Inside a small gripper, one piece has to tie the motor, the jaw guides and the housing together. Datum: the motor's front face and shaft axis.
- Motor: pilot 22 x 2 high, M2.5 threads 4 deep at (±11.5, ±11.5), torque 0.14 N m.
- Pinion hub: 10 across, from height 2.5 upward.
- Guide plate: rests at height 7. It is placed by 2 mm dowels, 3 deep, at (0, ±9) and held by M2 screws at (0, ±12.8).
- Two M2.5 screws from the gripper's top reach 5.5 below the guide plate at (0, ±21).
- Housing: cavity 33 x 47 with 4.5 mm corner radii and a ledge at height 0. M2.5 screws come through both y ends at x ±11, height 2.7.
- The unit must slide into the housing by hand.
- Yearly need: 600.

Pinion and jaw guides must share one centre, so the motor's pilot seat and the guide plate's dowel holes belong in the same piece. I mill it from 6061-T6, 32.9 x 46.9, which leaves 0.05 a side to slide into the housing.

Thickness is tight under the dowels, because they stand above the pilot seat. The seat is 2.2 deep, so 4.8 remains. The reamed holes with their drill points take 3.9 of that and stay blind.

The motor screws sink into counterbores and clamp on 1.8 mm, so the guide plate lies flat over them. A 12 mm hole clears the pinion hub by 1 mm all round.

Each end has two M2.5 threads 6.8 deep for the housing's screws. They stop short of the motor screws' counterbores. The long screws from the top have threads right through the bracket.

The part in FreeCAD (millimetres):

```python
"""Motor bracket."""

from math import radians, tan
import FreeCAD as App
import Part
from FreeCAD import Vector

PITCH = {1.6: 0.35, 2: 0.4, 2.5: 0.45, 3: 0.5, 5: 0.8, 6: 1, 8: 1}
CLEAR = {1.6: 1.8, 2: 2.2, 2.5: 2.7}
COUNTERBORE = {1.6: 3.3, 2: 4.1, 2.5: 4.8}
LEAD_IN = 0.3
DOWEL_D = 2
DOWEL_L = 6
MOTOR_BOLTS = 11.5
PILOT_D = 22
PILOT_H = 2
PILOT_SEAT_D, PILOT_SEAT_H = PILOT_D + 0.05, PILOT_H + 0.2
MOTOR_SCREW_GRIP = 1.8
ROOM_W = 33
GEAR_ROOM_L = 47
GEAR_ROOM_R = 4.5
BRACKET_Z, BRACKET_H, BRACKET_PLAY, BRACKET_BORE = 66.5, 7, 0.1, 12
FACE_BOLT_X, FACE_BOLT_Z, FACE_BOLT_DEPTH = 11, 69.2, 6.8
TOP_BOLTS = [(0, -21), (0, 21)]
PLATE_BOLTS = [(0, -12.8), (0, 12.8)]
PLATE_BOLT_DEPTH = 4.5
GUIDE_DOWELS = [(0, -9), (0, 9)]


def corners(x, y):
    return [(i * x, j * y) for i, j in ((1, 1), (-1, 1), (-1, -1), (1, -1))]


MOTOR_HOLES = corners(MOTOR_BOLTS, MOTOR_BOLTS)


def above(z, points=((0, 0),)):
    """Places on a face that looks up."""
    return [App.Placement(Vector(x, y, z), App.Rotation()) for x, y in points]


def below(z, points=((0, 0),)):
    """Places on a face that looks down."""
    return [App.Placement(Vector(x, y, z), App.Rotation(Vector(1, 0, 0), 180)) for x, y in points]


def beside(turn, out, points):
    """Places (across, up) on an upright face; turn 0 is the front, 90 the right side."""
    turned = App.Placement(Vector(0, 0, 0), App.Rotation(Vector(0, 0, 1), turn))
    upright = App.Rotation(Vector(1, 0, 0), 90)
    return [turned * App.Placement(Vector(x, -out, z), upright) for x, z in points]


def bore(d, depth, lead=0):
    tools = [Part.makeCylinder(d / 2, depth, Vector(0, 0, -depth))]
    if lead:
        tools.append(Part.makeCone(d / 2 - lead, d / 2 + lead, 2 * lead, Vector(0, 0, -2 * lead)))
    return tools


def drilled(d, depth):
    """A blind hole that ends in the drill's point."""
    point = d / 2 / tan(radians(70))
    return bore(d, depth) + [Part.makeCone(0, d / 2, point, Vector(0, 0, -depth - point))]


def tapped(d, depth):
    return bore(d, depth) + drilled(d - PITCH[d], depth + 2 * PITCH[d])


def reamed(d, depth):
    return bore(d, depth) + drilled(d - 0.2, depth + 0.6)


def cut_at(part, places, tools):
    """Cut the tools out of the part at each place."""
    for place in places:
        for tool in tools:
            part = part.cut(tool.transformed(place.toMatrix()))
    return part


def rim(part, z):
    """The outer edges of the largest flat face at that height."""
    faces = [f for f in part.Faces if isinstance(f.Surface, Part.Plane) and abs(f.CenterOfMass.z - z) < 1e-6]
    return max(faces, key=lambda face: face.Area).OuterWire.Edges


def rounded(length, width, height, radius):
    block = Part.makeBox(length, width, height, Vector(-length / 2, -width / 2, 0))
    return block.makeFillet(radius, [e for e in block.Edges if e.BoundBox.ZLength > height / 2])


def motor_face(part, height):
    """The NEMA 11 pilot seat and four sunk screws, in a plate that lies on the motor."""
    part = cut_at(part, below(0), bore(PILOT_SEAT_D, PILOT_SEAT_H, LEAD_IN))
    screw = bore(CLEAR[2.5], height) + bore(COUNTERBORE[2.5], height - MOTOR_SCREW_GRIP)
    return cut_at(part, above(height, MOTOR_HOLES), screw)


length = GEAR_ROOM_L - BRACKET_PLAY
bracket = rounded(ROOM_W - BRACKET_PLAY, length, BRACKET_H, GEAR_ROOM_R)
bracket = bracket.makeChamfer(LEAD_IN, rim(bracket, 0))
bracket = cut_at(bracket, above(BRACKET_H), bore(BRACKET_BORE, BRACKET_H))
bracket = motor_face(bracket, BRACKET_H)
bracket = cut_at(bracket, above(BRACKET_H, TOP_BOLTS), bore(2.5, BRACKET_H))
bracket = cut_at(bracket, above(BRACKET_H, PLATE_BOLTS), tapped(2, PLATE_BOLT_DEPTH))
bracket = cut_at(bracket, above(BRACKET_H, GUIDE_DOWELS), reamed(DOWEL_D, DOWEL_L / 2))
for turn in (0, 180):
    places = beside(turn, length / 2, [(x, FACE_BOLT_Z - BRACKET_Z) for x in (-FACE_BOLT_X, FACE_BOLT_X)])
    bracket = cut_at(bracket, places, tapped(2.5, FACE_BOLT_DEPTH))

result = bracket.removeSplitter()
Part.show(result)
```
